Each side of a robot figure's white helmet has a round recess, 119 mm across and 3 mm deep, with a 40.3 mm hole through the 3 mm wall at its centre. The part wanted is the ear that fills the recess.

It should read as a separate disc, with an even dark line about 3 mm wide round it, and stand slightly proud. It is gloss white like the helmet, and carries nothing but the odd touch. The same part should serve left and right. Four a year.

The even line depends on centring, and with a 3 mm gap the rim can't do it. A pilot on the back does: 40 mm across, in the 40.3 mm hole. It is 3 mm long, so it ends flush with the inside of the wall, and a 0.5 mm chamfer leads it in.

The disc is 113 mm across, which leaves 3 mm all round. At 4 mm thick it stands 1 mm out of the recess. Its front edge is rounded by 1.5 mm, so paint doesn't thin out on a sharp corner.

The pilot is a ring with a 3 mm wall, which saves resin. The part is round, so it fits either side. At four a year I print it in resin, which can be sanded and painted to a gloss, and glue it in.

The model, in CadQuery:

```python
"""Ear disc."""

import cadquery as cq

WALL = 3  # of the helmet, and of the pilot's ring
EAR_D = 113
EAR_DEPTH = 3
EAR_PILOT_D = 40

ear = (
    cq.Workplane("XY")
    .circle(EAR_D / 2)
    .extrude(EAR_DEPTH + 1)
    .faces(">Z")
    .edges()
    .fillet(1.5)
    .faces("<Z")
    .workplane()
    .circle(EAR_PILOT_D / 2)
    .extrude(WALL)
    .faces("<Z")
    .edges()
    .chamfer(0.5)
    .faces("<Z")
    .workplane()
    .circle(EAR_PILOT_D / 2 - WALL)
    .cutBlind(-WALL)
)

result = ear
```
